People should see a robot's light band from the front and both sides, as an even glow and not as single LEDs. The band fills an opening in a 3 mm plastic shell, whose outside there has a nose of R296, corners of R86 and flat sides 464 mm apart. With the nose's tip at y −269 and heights from the floor, the opening runs from 128 to 138 mm round the nose. From y −122 its lower edge slants down to 122 mm at y −86, and the end then slants up to 138 mm at y −67. An LED strip faces outward 4.4 mm behind the shell's outer face. The robot works indoors and gets scraped; 200 are needed a year.

Opal acrylic scatters the light and can be cut by laser and bent hot over a form, so 200 a year need no mould. I make it one strip round the whole nose, because a joint would show as a dark line.

It is 3 mm thick, like the shell. Its outer face then lies practically flush, with no step for a passing box to catch, and 1.5 mm stays free in front of the LEDs. That is too little for an ordinary strip: opal sheet wants about as much distance as the LEDs are apart, and at 8 to 17 mm apart they would show as dots. I therefore ask the LED strip's designer for a COB one, whose close-set LEDs lie under one continuous layer of phosphor and look like an unbroken line even from close by. In a sleeve 14 mm high and 4 mm thick it fits the channel that holds it and keeps the 1.5 mm, so the diffuser needs no other shape.

The edge follows the opening with 0.2 mm of play all round, which leaves room for adhesive and for small errors in the bend. The slanted, deeper ends are part of the same laser cut, so they cost nothing extra. But even cast acrylic shrinks by up to 2% when it is first heated for bending, which is 14 mm on this 0.7 m strip and far more than the play. I therefore have the sheet heated and left to shrink before the laser cuts it, which costs one more run in the oven.

The part in build123d (millimetres):

```python
"""Light diffuser."""

import math
from functools import cache
from build123d import *

BASE_END, BASE_HALF, BASE_BOW, BASE_CORNER = 268, 231, 295, 85  # the tail mirrors the nose
WAIST_Z = 184
LIGHT_Z, LIGHT_END_Y, LIGHT_TAIL_Y = (128, 138), -67, -122
LIGHT_TAIL_Z, LIGHT_TAIL_END_Y = 122, -86
DIFFUSER_T, DIFFUSER_INSET, DIFFUSER_PLAY = 3, -1, 0.2


def plan(inset, z=0):
    """The outline of the base, set in from the white shell's waist."""
    r, half = BASE_BOW - inset, BASE_HALF - inset
    y = BASE_END - BASE_BOW + math.sqrt(r * r - half * half)
    with BuildSketch(Plane.XY.offset(z)) as outline:
        with BuildLine():
            for k in (1, -1):
                ThreePointArc((k * half, k * y), (0, k * (BASE_END - inset)), (-k * half, k * y))
                Line((k * half, -k * y), (k * half, k * y))
        make_face()
        fillet(outline.vertices(), BASE_CORNER - inset)
    return outline.sketch


def light_outline(play=0):
    """The light strip seen from the side: a band with a deeper, slanted tail."""
    with BuildSketch(Plane.YZ) as band:
        Polygon((-BASE_END - 10, LIGHT_Z[0]), (LIGHT_TAIL_Y, LIGHT_Z[0]), (LIGHT_TAIL_END_Y, LIGHT_TAIL_Z), (LIGHT_END_Y, LIGHT_Z[1]), (-BASE_END - 10, LIGHT_Z[1]), align=None)
        fillet(band.vertices().group_by(Axis.X)[-1], 2)
        fillet(band.vertices().sort_by(Axis.Y)[0], 6)
        if play:
            offset(amount=-play)
    return band.sketch


@cache
def make_light_diffuser():
    """Opal cast acrylic; the sheet is heated and shrinks before the laser cuts it, then the strip is bent hot."""
    with BuildPart() as strip:
        extrude(plan(DIFFUSER_INSET), amount=WAIST_Z)
        extrude(plan(DIFFUSER_INSET + DIFFUSER_T), amount=WAIST_Z, mode=Mode.SUBTRACT)
        extrude(light_outline(DIFFUSER_PLAY), amount=BASE_END + 20, both=True, mode=Mode.INTERSECT)
    return strip.part


result = make_light_diffuser()
```
